This roller drives a flat conveyor belt, 210 mm wide and 1.7 mm thick, at 300 mm/s; we need 100 a year. It turns between two plates whose inner faces are 254 mm apart, in a ball bearing at each end (bore 10, width 6, inner ring 13.8 across) that starts at the plate's inner face. The belt must run off level with a bed whose top is 18 mm above the roller's axis, and must stay centred without flanges. At one end the shaft passes through the 10 mm plate into a toothed pulley with an 8 mm bore, held by an M4 set screw 141.5 mm from the roller's middle; a guard leaves room up to 160 mm from there. The pulley brings 2 N m, 3.4 at peak, and its belt pulls sideways with up to 250 N, 151 mm from the middle. At the other end the plate's recess is 7.4 mm deep.

The bed's height fixes the diameter at 36 mm, which is a stock bar size, so only the ends need turning. The roller is solid stainless steel 303 and weighs 2.1 kg; 6061 would weigh 0.7 kg, but the drive end needs the steel's strength.

The body is 252 mm long, 1 mm clear of each plate. Over its last 40 mm at each end it tapers by 0.4 mm in diameter. The belt's edges lie 19 mm out on these tapers, and this crown keeps it centred.

Shoulders of 12 mm touch only the bearings' inner rings, and the 10 mm journals are a light press fit. The drive end steps down to 7.96 mm for the pulley and ends 152 mm from the middle. There the peak torque gives 16T/πd³ = 34 MPa of shear, and the belt's 250 N, 17 mm out, bend it with 86 MPa before any notch effect; 6061 yields at about 270, but endures only about 95 in rotating bending. The sharp corner at the foot of this step raises the 86 about 1.5 times, to 130 MPa, so in 6061 the drive end would be overloaded by over a third and crack in time. Stainless steel 303 endures about 240, which covers even a doubling to 172. The belt must still not be overtightened. A flat 0.5 mm deep and 8 mm long takes the set screw, so its burr can't lock the pulley on. Stainless steel needs no coat.

The model, in build123d:

```python
"""Drive roller, of stainless steel 303: aluminium would crack at the drive end's step."""

from collections import namedtuple
from build123d import *

CUT = Mode.SUBTRACT
Bearing = namedtuple("Bearing", "bore outside width race")
BEARINGS = {"686": Bearing(6, 13, 5, 8.2), "688": Bearing(8, 16, 5, 10.6), "608": Bearing(8, 22, 7, 12.5), "6900": Bearing(10, 22, 6, 13.8),
            "6000": Bearing(10, 26, 8, 15.1), "7000": Bearing(10, 26, 16, 15.1), "7001": Bearing(12, 28, 16, 17.1)}
RING_TIGHT, SLIP = 0.006, 0.04  # interference of a bearing's rings (k5, N7); play of a sliding shaft
Motor = namedtuple("Motor", "square length holes pilot pilot_h shaft shaft_l flat")  # flat: depth of the shaft's flat
NEMA23 = Motor(57, 76, 47.14, 38.1, 1.6, 8, 30, 0.5)
FLAT = 0.5
ROLLER_D = 36
ROLLER_CROWN = 0.2
CROWN_L = 40
PROFILE_W = 20
RAIL_IN = 107
RAIL_OUT = RAIL_IN + PROFILE_W
END_T = 10
DRIVE_STUB = 25
PULLEY_HUB = 7
FEEDER_ROD = 8


def outline(points, plane=Plane.XY):
    """A sketch through corners (u, v) or (u, v, radius)."""
    area = sum(p[0] * q[1] - q[0] * p[1] for p, q in zip(points, [*points[1:], points[0]]))
    with BuildSketch(plane) as sketch:
        Polygon(*[p[:2] for p in points[::1 if area > 0 else -1]], align=None)
        for u, v, radius in (p for p in points if len(p) > 2 and p[2]):
            fillet(sketch.vertices().sort_by_distance((u, v, 0))[0], radius)
    return sketch.sketch


def block(x0, x1, y0, y1, z0, z1, mode=Mode.ADD):
    with Locations(((x0 + x1) / 2, (y0 + y1) / 2, (z0 + z1) / 2)):
        Box(abs(x1 - x0), abs(y1 - y0), abs(z1 - z0), mode=mode)


def turned(profile):
    """Revolves a profile of (diameter, z) about z."""
    revolve(outline([(d / 2, z) for d, z in profile], Plane.XZ), Axis.Z)


def shaft_end(number, face, stub=0):
    size = BEARINGS[number]
    journal, shoulder, seat_end = size.bore + RING_TIGHT, size.bore + 2, face + 1 + size.width
    steps = [(shoulder, face), (shoulder, face + 1), (journal, face + 1)]
    d, tip = (FEEDER_ROD - SLIP, face + 1 + stub) if stub else (journal, seat_end)
    return steps + [(journal, seat_end), (d, seat_end + 1)] * bool(stub) + [(d, tip - 0.5), (d - 1, tip), (0, tip)]


def roller_profile(d, length, number, stubs=(0, 0), crown=0):
    ends = [[(d, length / 2 - CROWN_L)] * bool(crown) + [(d - 2 * crown, length / 2 - 0.5), (d - 2 * crown - 1, length / 2)] + shaft_end(number, length / 2, stub) for stub in stubs]
    return [(dia, -z) for dia, z in ends[0][::-1]] + ends[1]


DRIVE_ROLLER = roller_profile(ROLLER_D, 2 * RAIL_OUT - 2, "6900", (0, DRIVE_STUB), ROLLER_CROWN)
PULLEY_SCREW = RAIL_OUT + END_T + 1 + PULLEY_HUB / 2
ROLLER_FLAT = (FLAT - NEMA23.shaft / 2, PULLEY_SCREW - 4, PULLEY_SCREW + 4)  # x, and z from and to

with BuildPart() as roller:
    turned(DRIVE_ROLLER)
    block(-ROLLER_D, ROLLER_FLAT[0], -ROLLER_D, ROLLER_D, *ROLLER_FLAT[1:], CUT)

result = roller.part
```
